A push-pull rod tilts a robot's wrist. You design the piece on its end. Datum is the rod's axis and front end.

The rod is 14 mm in diameter, with a notch on top, 5 mm behind its end, for a set screw. An 8 mm lead screw comes out of it and needs a free way. Two 9 mm rollers on the wrist, one each side, reach in to 6.2 mm from the middle; their collars leave 18.4 mm between them. The rollers' axis is 6.1 mm ahead of the rod's end and moves from 6.5 mm below to 4 mm above the rod's axis.

A 5 mm guide pin runs 12 mm below the axis. The piece must stop against a washer on it 13 mm behind the rod's end, and, at the other end of travel, against a post 6 mm behind the rod's end. That post is 8 mm wide and its top is 8.2 mm below the axis. The piece also travels over a 25 mm tube, whose top is 16.5 mm below the axis.

Force is 220 N, peaks 400 N. Ten a year.

The rod, rollers, pin and post leave thin walls, so I mill the head from 7075-T6. It is 18 mm wide, 29 mm high and 30 mm long, which just passes between the collars.

The rod sits in a 14.1 mm socket, 13 mm deep, under an M5 set screw. An 8.5 mm hole beyond it passes the lead screw. The socket's side walls are just under 2 mm.

Each side has an upright groove, 9 mm wide and 3 mm deep, so the rollers can rise and fall while the head pushes them. The grooves are open above for fitting and shut below.

At the rear a 7 mm lug with a 5.2 mm hole slides on the guide pin. Its rear face meets the washer, its front face the post. Ahead of the lug, a channel 8.6 mm wide lets the head pass over the post. It leaves only 0.85 mm under the rod's socket, the thinnest place in the piece.

CAD program (CadQuery, mm):

```python
"""Tilt head. The wrist's rollers run in its two grooves, and its lug slides on the guide pin between the stops.
The origin is on the rod's axis at the head's rear face, 13 mm behind the rod's end; Z points forward and Y up."""

from math import cos, radians, sin
import cadquery as cq

LEAD_IN = 0.5
TILT_POSE = 37
SMALL = dict(screw=8)
TUBE_Y, ROD_Y = 0, 29
POST_W = 8
POST_TOP = 20.8
GUIDE_PIN_D, GUIDE_PIN_Y = 5, 17
ROD_D = 14
ROD_END = 548
HEAD_W, HEAD_LOW, HEAD_TOP, HEAD_AT, HEAD_L, HEAD_SCREW_AT, HEAD_GROOVE = 18, -16, 13, 535, 30, 8, 3
HEAD_LUG_L = 7
HEAD_RELIEF = 5
POST_PLAY = 0.3
TILT_AT = 574
CRANK = 33
TILT_STOP = 47  # the wrist's angle, up and down, at which the head meets the washer or the post
CRANK_ROLLER = 9

CRANK_AT = TILT_AT - CRANK * sin(radians(TILT_POSE))
GROOVE_END, CHANNEL_W, CHANNEL_H = CRANK * cos(radians(TILT_STOP)) - ROD_Y - LEAD_IN, POST_W + 2 * POST_PLAY, POST_TOP + POST_PLAY - ROD_Y - HEAD_LOW

# frees the lug's face, and passes over the post
lug_face = cq.Workplane(origin=(0, HEAD_LOW, HEAD_LUG_L))
relief = lug_face.box(HEAD_W, CHANNEL_H, HEAD_RELIEF, centered=(True, False, False), combine=False)
channel = lug_face.box(CHANNEL_W, CHANNEL_H, HEAD_L, centered=(True, False, False), combine=False)

# shut below; the rollers go in from above
groove = (
    cq.Workplane("YZ", origin=(HEAD_W / 2, GROOVE_END + HEAD_L / 2, CRANK_AT - HEAD_AT))
    .slot2D(HEAD_L + CRANK_ROLLER, CRANK_ROLLER)
    .extrude(HEAD_GROOVE, both=True)
)

head = (
    cq.Workplane(origin=(0, HEAD_LOW, 0))
    .box(HEAD_W, HEAD_TOP - HEAD_LOW, HEAD_L, centered=(True, False, False))
    .cut(relief)
    .cut(channel)
    .faces("<Z").workplane(origin=(0, 0, 0))
    .cboreHole(SMALL["screw"] + 0.5, ROD_D + 0.1, ROD_END - HEAD_AT)
    .faces("<Z").edges("%CIRCLE").chamfer(LEAD_IN)
    .faces("<Z").workplane(origin=(0, TUBE_Y + GUIDE_PIN_Y - ROD_Y, 0))
    .hole(GUIDE_PIN_D + 0.2)
    .cut(groove)
    .cut(groove.mirror("YZ"))
    .faces(">Y").workplane(origin=(0, HEAD_TOP, HEAD_SCREW_AT))
    .hole(5, HEAD_TOP)
)

result = head
```
